- Shields four hose elbows at the back of a grapple's rotator from logs and branches.
- Datum: the rotator's upright axis and the top face of its round flange, 137 mm across.
- Fixing points: two M8 threads in the flange, 60 mm left and right of the axis. Spring washers there are 12.7 mm across.
- A dome of 51 mm radius, centred 3 mm behind the axis, rises from the flange.
- The elbows point backward, 14° and 40° to each side. Their axes lie 13 mm above the flange, but one of the inner two at 27 mm; the hexagons on them are up to 22 mm across corners. Their hose ends, 15 mm across, turn down about 101 mm from the axis and must hang free. The outer two lean 22° and 25° toward the middle on their way down.
- Knocks from any side; no fixed load. Outdoors.
- 300 needed yearly.

A guard that takes knocks should be one stiff loop with no welds near the fittings. The loop changes height and width all the way round, which suits a casting, and 300 a year pays for a simple pattern. Ductile iron bends before it breaks.

The bow starts from two pads on the flange, 14 mm thick, and runs back to 140 mm behind the axis. Its inside reaches 124 mm there, while the hose ends reach 108.5, so they keep at least 15 mm at the back. At the sides the outer two, which lean inward, keep about 9 mm. The loop is open below, so the hoses hang down through it. Behind the pads the rail climbs, and from 35 mm behind the axis its top lies 40 mm above the flange all the way round. The highest fitting reaches 38 mm, so a branch that comes in level from the back or a side meets the rail. A low rail, level with the flange, would leave the elbows' axes 13 and 27 mm above it, and the branch would strike them. At the back the rail is about 47 mm high, as its underside lies 7 mm below the flange.

Both faces draw 2° from one parting plane. Machining is limited to the pads' undersides, with a step that clears the flange's edge by 1 mm, and two drilled holes with 18 mm spot faces for the washers.

The model, in build123d:

```python
"""Fitting guard. Heights count from 56 mm below the flange's top face; +y points backward."""

from functools import cache
from math import atan2, cos, degrees, radians, sin, tan
from build123d import *

LEAD = 0.5                                      # height of the underside's front corner above the parting
CLEARANCE = {6: 6.6, 8: 9, 12: 13.5}
HOUSING_D = 137
UPPER_FLANGE_Z = 56
BOLT_R = 60
GUARD_SPOT_D, GUARD_SPOT = 18, 1.5                                # spot face under each screw's washer: diameter, depth
GUARD_PAD, GUARD_TOP, GUARD_LOW, GUARD_RAIL = (52.5, 18), 70, 41, (46, 96)   # pad: inner edge, half length; the rail's top lies 2 above the highest fitting
GUARD_OUTSIDE = [(79, -18, 4), (79, 24, 60), (98, 132, 42), (0, 142, 300)]   # corners of one half: x, y, radius
GUARD_INSIDE = [(0, 125, 200), (81, 118, 22), (70, 45, 20), (70, 18, 3), (52.5, 18, 3), (52.5, -18, 3)]
HANGING = (Align.CENTER, Align.CENTER, Align.MAX)


def polar(r, angle):
    return r * cos(radians(angle)), r * sin(radians(angle))


def heading(a, b):
    return degrees(atan2(b[1] - a[1], b[0] - a[0]))


def rounded(corners):
    """An outline through corners (x, y, radius)."""
    with BuildSketch() as outline:
        with BuildLine():
            Polyline(*[c[:2] for c in corners], close=True)
        make_face()
        for x, y, r in corners:
            if r:
                fillet(outline.vertices().sort_by_distance((x, y, 0))[0], r)
    face = outline.face()
    return face if face.normal_at().Z > 0 else -face


GUARD_SCREWS = [(BOLT_R, 0), (-BOLT_R, 0)]
GUARD_PARTING, GUARD_DRAFT = UPPER_FLANGE_Z - 2, 2


def guard_plan(z):
    """The bow's outline at height z: it draws in from the parting on both sides."""
    outer, inner = GUARD_OUTSIDE[:-1], GUARD_INSIDE[1:]
    corners = outer + GUARD_OUTSIDE[-1:] + [(-x, y, r) for x, y, r in outer[::-1] + inner[::-1]] + GUARD_INSIDE[:1] + inner
    shrink, drawn = abs(z - GUARD_PARTING) * tan(radians(GUARD_DRAFT)), []
    for before, (x, y, r), after in zip(corners[-1:] + corners, corners, corners[1:] + corners):
        way = heading(before, (x, y))
        turn = (heading((x, y), after) - way + 180) % 360 - 180
        dx, dy = polar(shrink / cos(radians(turn / 2)), way + turn / 2 + 90)
        drawn.append((x + dx, y + dy, r - shrink if turn > 0 else r + shrink))
    return Pos(0, 0, z) * rounded(drawn)


@cache
def guard_casting():
    """The guard as cast: a drafted bow, low at the two pads, that climbs to a high rail round the fittings."""
    back, front = GUARD_OUTSIDE[-1][1], -GUARD_PAD[1]
    with BuildPart() as cast:
        loft([guard_plan(z) for z in (GUARD_LOW - 1, GUARD_PARTING, GUARD_RAIL[1] + 1)], ruled=True)
        side = rounded([(front - 1, GUARD_PARTING + LEAD, 0), (7, GUARD_LOW, 10), (60, GUARD_LOW, 100), (back, GUARD_RAIL[0] + 3, 0), (back, GUARD_RAIL[1], 0),
                        (33, GUARD_RAIL[1], 3), (20, GUARD_TOP, 10), (front - 1, GUARD_TOP, 0)])
        extrude(Plane.YZ * side, HOUSING_D, both=True, mode=Mode.INTERSECT)
    return cast.part


GUARD_STEP = HOUSING_D / 2 + 1

with BuildPart() as guard:
    add(guard_casting())
    with Locations((0, 0, UPPER_FLANGE_Z)):                                              # milled to sit on the top cover's flange
        Box(2 * GUARD_STEP, 2 * GUARD_PAD[1] + 8, GUARD_TOP, align=HANGING, mode=Mode.SUBTRACT)
    with Locations(*[(*at, GUARD_TOP) for at in GUARD_SCREWS]):
        CounterBoreHole(CLEARANCE[8] / 2, GUARD_SPOT_D / 2, GUARD_SPOT)

result = guard.part
```
